Cables cross a wrist joint through its middle. The part that shields them also carries the output's turning back to an encoder. All distances run backward from the output flange's inner face.

1. Output flange: a 10 mm bore, 3 mm long, ahead of the face, with a 0.3 mm chamfer at the face. The part turns with it.
2. Lip seal for an 11 mm shaft, from 24.7 to 28.7 mm. It holds the gear's grease and turns with the motor at up to 3000 rpm. The part enters it from the front.
3. Motor shaft, bored 12 mm, from 28.7 to 71.5 mm; no contact.
4. Ball bearing, 10 mm bore and 4 mm wide, from 72.5 to 76.5 mm. Heat must not load it axially.
5. Encoder hub, 10 mm bore, stopping on the part's end at 88.3 mm and held by an M2 set screw.
6. Plastic guides at both ends have 7.8 mm bores.
7. Gear, ahead of the seal: an 11.4 mm bore from 0 to 7.6 mm, which turns with the part; no contact.

Volume: 450 a year.

The job calls for a thin, straight tube with one good running surface. I turn it from precision tube in 42CrMo4, because the seal's track has to be induction hardened and ground; a soft track would wear under a lip at 3000 rpm.

The bore is 8 mm, slightly wider than the guides, so the wires touch plastic and not the tube's mouths. The middle is 11 mm outside for the seal. That gives a 1.5 mm wall and leaves 0.5 mm to the motor shaft and 0.2 mm to the gear's bore all round.

Both ends step down to 9.97 mm. The front end is bonded into the flange, and its shoulder stops on the inner face, which fixes the length to the encoder. The flange's 0.3 mm chamfer opens the bore to 10.6 mm and leaves the shoulder a ring only 0.2 mm wide; an edge broken by more than that 0.2 mm would let the tube sink into the chamfer. So the shoulder's edge is broken by 0.1 mm at most, which keeps a ring 0.1 mm wide. I also ask the flange's designer for a chamfer of 0.2 mm, which widens that ring to 0.2 mm; the corner in front of the shoulder has a radius of 0.2 mm at most, to fit inside it. The rear end slides in its bearing, so the tube can grow with heat. Between the rear seat and the 11 mm part lies a taper 2 mm long, which opens the seal's lip gently during assembly. The whole tube is 91.3 mm long.

CAD program (CadQuery, mm):

```python
"""Wrist cable tube. z runs forward along the joint's axis: the output flange's inner face is at z = 65, and the tube reaches from z = -23.3 to 68."""

import cadquery as cq

BOND = 0.06
EDGE = 0.3  # lead-in chamfer
tube, tube_bore = 11, 8
tube_bearing = ("6700", 10, 15, 4)
output = 65  # the gear's output face, inside the output flange


def make_wrist_cable_tube():
    """Bonded into the output flange; its other end floats in its bearing, so that it can grow with heat. A taper leads it into its lip seal, and the lip's track is hardened and ground."""
    seat, back, taper, end = tube_bearing[1] - BOND / 2, -23.3, -7.2, 68
    # The front shoulder's edge is broken by 0.1 at most, and the corner in front of it has a radius of 0.2 at most
    outside = [
        (seat / 2 - EDGE, back),
        (seat / 2, back + EDGE),
        (seat / 2, taper),
        (tube / 2, taper + 2),
        (tube / 2, output),
        (seat / 2, output),
        (seat / 2, end - EDGE),
        (seat / 2 - EDGE, end),
    ]
    inside = [
        (tube_bore / 2 + EDGE, back),
        (tube_bore / 2, back + EDGE),
        (tube_bore / 2, end - EDGE),
        (tube_bore / 2 + EDGE, end),
    ]
    return (
        cq.Workplane("XZ")
        .polyline(outside + inside[::-1])
        .close()
        .revolve(360, (0, 0, 0), (0, 1, 0))
    )


result = make_wrist_cable_tube()
```
